- Seats a flat brass charging strip on the curved plastic front of a mobile robot and insulates it. Each robot has two strips, so 3,000 a year are needed.
- Datum: the middle of the strip, on the robot's skin.
- Skin: round, radius 229 mm at the lower strip, where it is nearly upright, and 227 at the upper, where it leans back by 4 degrees. One part should suit both.
- Strip: 72 x 15 x 2 mm, long side level. Two studs on its back, 22 mm either side of the middle, pass through the skin and are pulled up by nuts. Each stud has a weld collar 5.5 mm across at its root.
- The strips are 39 mm apart; a ledge lies 10 mm below the lower one's middle, and on it a soft seal 1.5 mm thick.
- 7 A at 29.4 V; a poor contact may get hot. The charging station pushes on the strip.
- Damp and cleaning liquid.

A flat strip on a round body touches only in the middle and would bend when its nuts are tightened. The pad fills the wedge: flat in front, hollow behind to a radius of 228 mm, between the two skins. Over its half length of 37 mm that arc falls back 3 mm, so the pad is 1.5 mm thick in the middle and 4.5 at its ends.

It is moulded in flame-retardant ABS, because a bad contact at 7 A heats just here. The back measures 74 x 17 mm, 1 mm more than the strip all round, and the sides draw in by 2 degrees for release. Half of 17 is 8.5 mm, all that the seal on the ledge leaves free, so the lower pad just meets the seal and can't be made higher.

Two 6.4 mm holes clear the studs' weld collars, so the strip lies flat on the pad. The studs also hold the pad, and it needs no fastening of its own.

Laid dry between strip and skin, the pad would let cleaning liquid creep to the holes and along the studs into the robot. So each hole gets a thin bead of neutral-cure silicone round it, on both faces of the pad, when the strip is fitted. It is of the alkoxy kind, which doesn't attack brass. The nuts are tightened while it is wet, so that it spreads and the strip still lies flat. The studs' threads and the strip's front are kept clean of it, because they carry the current. A strip that has been taken off needs new beads.

CAD program (build123d, mm):

```python
"""Contact pad. The origin is on the skin, behind the strip's middle; z points out of the robot, and y (here REAR) up the skin."""

import math
from build123d import *

CONE_R = 229
STRIP_W = 72
STRIP_H = 15
STUD_X = 22
PAD_T = 1.5
UP = (0, 0, 1)
REAR = (0, 1, 0)
ON_FLOOR = (Align.CENTER, Align.CENTER, Align.MIN)
CUT = Mode.SUBTRACT


def tan(degrees):
    return math.tan(math.radians(degrees))


def pattern(pitch, middle=(0, 0)):
    """The corners of a rectangle of holes; two holes if one side is 0."""
    return sorted({(middle[0] + i * pitch[0] / 2, middle[1] + k * pitch[1] / 2) for i in (-1, 1) for k in (-1, 1)})


def peg(d, length, point, way=UP, draft=0):
    """A round boss or hole from a point along a direction, narrowing by its draft."""
    with BuildPart(Plane(point, z_dir=way)) as part:
        if draft:
            Cone(d / 2, d / 2 - length * tan(draft), length, align=ON_FLOOR)
        else:
            Cylinder(d / 2, length, align=ON_FLOOR)
    return part.part


def cone_skin(inset=0):
    return peg(2 * (CONE_R - 1 - inset), 100, (0, -50, 1 - CONE_R), REAR)


with BuildPart() as pad:
    with BuildSketch(Plane.XY.offset(-4)):
        RectangleRounded(STRIP_W + 2, STRIP_H + 2, 3)
    extrude(amount=4 + PAD_T, taper=2)
    add(cone_skin(), mode=CUT)
    with Locations(*pattern((2 * STUD_X, 0))):
        Hole(3.2)  # sealed round with silicone on both faces when the strip is fitted

result = pad.part
```
